- Two of these hold the foot of a lift cylinder in a scissor's arm frame. Datum: the cylinder pin; u runs along the arm toward its middle, v upward.
- Pin 35 mm. The cylinder's foot is 148 wide, between inner faces 150 apart.
- Load: 52 kN on each, pushing toward -u and down at 28 to 37 degrees.
- They hang on two steel beams. A 60 x 60 bar, centred at (32, 107), ends on the outer face. A yoke, u 200 to 300 with its top at v = 120, runs unbroken past both.
- A 40 mm axle passes at (-114, 100), and must not be touched.
- Two 16 mm hoses cross between axle and bar.
- A pin-locking plate with two M8 screws, 40 apart on a line 27.5 from the pin's centre, lies on one outer face.
- Deck down: the floor is 82 below the pin, and a rib 30 wide has its top at (110, -56).
- 40 a year.

Each cheek is a flat 25 mm plate of S355, cut by laser and welded to both beams. The pin presses its bore with 52 kN / (35 x 23) = 65 MPa, and has 27 mm of metal around it.

The push acts 80 mm from the bar's centre, so the cheek tries to turn down at the yoke, with about 52 x 80 / 218 = 19 kN. It therefore hooks over the yoke, with a slot of 101 mm and a 12 mm strip on top. A low hump round the bar leaves land for its weld.

The pin's seat is 35.2, as both cheeks are welded over one mandrel. The axle's hole is 42, clear by 1 mm. A 56 mm window at (-50, 92) passes the hoses, its edges chamfered.

The lower edge runs nearly straight from the pin's boss to the yoke, and clears the rib by about 37 with the deck down. The M8 holes are blind, threaded 12 deep. Both cheeks are alike.

CAD program (CadQuery, mm):

```python
"""Cylinder cheek. Its upper end hooks over the knee beam, which is the yoke; the foot beam is the 60 x 60 bar.

The origin is the scissor's centre pin, so the cylinder pin lies at (-662, -182).
"""

import math
import cadquery as cq

ENDS = (-1, 1)
PITCH = {3: 0.5, 4: 0.7, 5: 0.8, 6: 1, 8: 1.25, 10: 1.5, 12: 1.75, 16: 2, 20: 2.5}  # ISO metric coarse
CARRIER_PIN_D = 35
KEEPER, KEEPER_BITE, KEEPER_SCREWS, KEEPER_THREAD = (66, 28, 6), 6, 40, 12  # the pin-locking plate: its size, its bite into the pin, its screws' spacing and their threads' depth
KEEPER_Y = KEEPER_BITE - CARRIER_PIN_D / 2 - KEEPER[1] / 2
KEEPER_SCREWS_AT = [(s * KEEPER_SCREWS / 2, KEEPER_Y - 2) for s in ENDS]
ARM_HALF = 780
ARM_CRANK = 6
CHEEK_T = 25
ARM_END = (ARM_HALF * math.cos(math.radians(ARM_CRANK)), ARM_HALF * math.sin(math.radians(ARM_CRANK)))
LEAD_IN = 1
MANDREL_PLAY = 0.2  # in seats that are bored one by one and then welded in line over a mandrel
FOOT_BEAM, FOOT_BEAM_AT = (60, 60), (-630, -75)  # solid
KNEE_BEAM, KNEE_BEAM_AT = (100, 40), (-412, -82)  # its ends, on the arms
BELLY = (0, -30, 120)
KNEE_GAP = 1
CYLINDER_FOOT = (-662, -182)
CYLINDER_PIN_D = 35
CHEEK_AXLE_R = 38
CHEEK_PIN_R = 45
CHEEK_TOP = -50
CHEEK_WAIST = (-545, -255, -60)  # the lower edge bends here by under 1 degree; it clears the floor rib with the deck down
CHEEK_AXLE_HOLE, HOSE_WINDOW_D, HOSE_WINDOW_AT = 42, 56, (-712, -90)  # the axle passes clear
FOOT_KEEPER_TURN = 120


def round_about(plane, *circles):
    """An outline that runs anticlockwise round circles (x, y, r). r = 0 is a sharp corner, a negative r a hollow one."""
    runs = []
    for (x0, y0, r0), (x1, y1, r1) in zip(circles, circles[1:] + circles[:1]):
        a = math.atan2(y1 - y0, x1 - x0) - math.acos((r0 - r1) / math.hypot(x1 - x0, y1 - y0))
        runs.append((a, (x0 + r0 * math.cos(a), y0 + r0 * math.sin(a)), (x1 + r1 * math.cos(a), y1 + r1 * math.sin(a))))
    outline = plane.moveTo(*runs[0][1])
    for (a, _, end), (b, onward, _), (x, y, r) in zip(runs, runs[1:] + runs[:1], circles[1:] + circles[:1]):
        outline = outline.lineTo(*end)
        if r:
            middle = a + (b - a) % math.tau / 2 if r > 0 else a - (a - b) % math.tau / 2
            outline = outline.threePointArc((x + r * math.cos(middle), y + r * math.sin(middle)), onward)
    return outline.close()


def tap_drill(thread):
    return round(thread - PITCH[thread] + 0.01, 1)


def tap_hole_depth(thread, depth):
    return depth + 3 * PITCH[thread]


def blind_threads(plane, points, thread, depth):
    """Threaded holes that run from the plane along its normal, as a tool to cut with."""
    drilled = plane.pushPoints(points).circle(tap_drill(thread) / 2).extrude(tap_hole_depth(thread, depth))
    return drilled.union(plane.pushPoints(points).circle(thread / 2).extrude(depth, combine=False))


CYLINDER_PIN_HOLE = CYLINDER_PIN_D + MANDREL_PLAY
CHEEK_SEATS = [(*CYLINDER_FOOT, CYLINDER_PIN_HOLE), (*HOSE_WINDOW_AT, HOSE_WINDOW_D)]

axle, (foot, foot_v), (knee, knee_v) = (-ARM_END[0], -ARM_END[1]), FOOT_BEAM_AT, KNEE_BEAM_AT
heel, toe, hump, deep = knee - KNEE_BEAM[0] / 2, knee + KNEE_BEAM[0] / 2, foot_v + FOOT_BEAM[1] / 2 + 6, knee_v - 85

cheek = round_about(
    cq.Workplane("XY", origin=(0, 0, -CHEEK_T / 2)),
    (*axle, CHEEK_AXLE_R), (*CYLINDER_FOOT, CHEEK_PIN_R), CHEEK_WAIST, (heel, deep, 0), (toe, knee_v - 25, 25), (toe, CHEEK_TOP - 25, 25),
    (foot + 46, CHEEK_TOP + 5, -5), (foot + 32, hump, 6), (foot - 32, hump, 6), (foot - 46, CHEEK_TOP + 5, -5),
).extrude(CHEEK_T)
cheek = cheek.cut(
    cq.Workplane("XY")
    .box(KNEE_BEAM[0] + KNEE_GAP, BELLY[2], CHEEK_T)
    .translate((knee, knee_v + KNEE_BEAM[1] / 2 - BELLY[2] / 2, 0))
)

# the seats, with a lead-in on both faces
for x, y, d in CHEEK_SEATS:
    cheek = cheek.faces(">Z").workplane(origin=(x, y, 0)).hole(d)
cheek = (
    cheek.faces("|Z").edges("%CIRCLE")
    .filter(lambda e: (e.startPoint() - e.endPoint()).Length < 1e-6)
    .chamfer(LEAD_IN)
)

cheek = cheek.faces(">Z").workplane(origin=(*axle, 0)).hole(CHEEK_AXLE_HOLE)

keeper_plane = cq.Workplane("XY", origin=(*CYLINDER_FOOT, -CHEEK_T / 2)).transformed(rotate=(0, 0, FOOT_KEEPER_TURN))
cheek = cheek.cut(blind_threads(keeper_plane, KEEPER_SCREWS_AT, 8, KEEPER_THREAD))

result = cheek
```
